Between the coils of a tubular motor and its sliding magnet shaft we need a tube that keeps the potting resin out of the bore, 1,000 a year. The shaft is 24.95 mm across and must not touch it, the coils have 27.4 mm bores, and each end sits in a 27.4 mm socket whose floor is 79.5 mm from the motor's middle; a bushing 26.05 mm across enters from each end and stops 66.2 mm from the middle. The ends are glued into the sockets, and the resin cures before the bushings go in, on a mandrel whose two sleeves fill the bushings' seats and the liner's bored ends and keep them in line. The magnets pass at up to 2.5 m/s with a field that repeats every 50 mm, the coils may reach 120 °C, and the bore may run wet.

At 2.5 m/s the field goes through 50 cycles a second. A metal tube would carry eddy currents and drag on the shaft, so the liner is phenolic laminate. The 120 °C limit is close to what that material stands for long, so ageing needs a test, as does swelling in the wet.

Wound tube comes straight and thin, and only needs sawing and boring. An outside of 27.2 mm slips through the coils with 0.1 mm all round. The 25.7 mm bore leaves 0.375 mm of air round the shaft and a wall of 0.75 mm; every tenth more would push the coils away from the magnets.

The length is 158 mm, which leaves 0.5 mm at each socket floor. Both ends are bored to 26.1 mm for 14 mm, so a bushing's tail enters with 0.05 mm play and ends 1.2 mm short of the step. That is 0.025 mm a side, while the sockets alone would let the liner sit 0.1 mm off centre, so the fit depends on the mandrel. The wall there is 0.55 mm. A 0.2 mm chamfer leads the tail in.

CAD program (FreeCAD, mm):

```python
"""Liner."""

import FreeCAD as App
import Part
from FreeCAD import Vector

BODY_L = 156
SOCKET_L = 4
PHASES, COILS, POLE_PITCH = 4, 24, 25
COIL_W = 5.75
SPACER_T = 0.25
STACK_PLAY = 0.5  # at each end of the coil stack and the liner
LINER_OD, LINER_ID = 27.2, 25.7
LINER_SEAT_D, LINER_SEAT_L, LINER_MOUTH = 26.1, 14, 0.2  # bored for the bushings' tails
COIL_PITCH = POLE_PITCH / PHASES
STACK_L = (COILS - 1) * COIL_PITCH + COIL_W + 2 * SPACER_T
PILOT_L = (BODY_L - STACK_L) / 2 - STACK_PLAY
LINER_L = BODY_L + 2 * (SOCKET_L - PILOT_L - STACK_PLAY)


def annulus(outer, inner, length):
    base = Vector(0, 0, -length / 2)
    return Part.makeCylinder(outer / 2, length, base).cut(Part.makeCylinder(inner / 2, length, base))


liner = annulus(LINER_OD, LINER_ID, LINER_L)
for z in (LINER_L / 2 - LINER_SEAT_L, -LINER_L / 2):
    liner = liner.cut(Part.makeCylinder(LINER_SEAT_D / 2, LINER_SEAT_L, Vector(0, 0, z)))

mouths = [
    e
    for e in liner.Edges
    if isinstance(e.Curve, Part.Circle)
    and abs(e.CenterOfMass.z) > LINER_L / 2 - 0.01
    and abs(e.Curve.Radius - LINER_SEAT_D / 2) < 0.01
]
liner = liner.makeChamfer(LINER_MOUTH, mouths)

result = liner
Part.show(result)
```
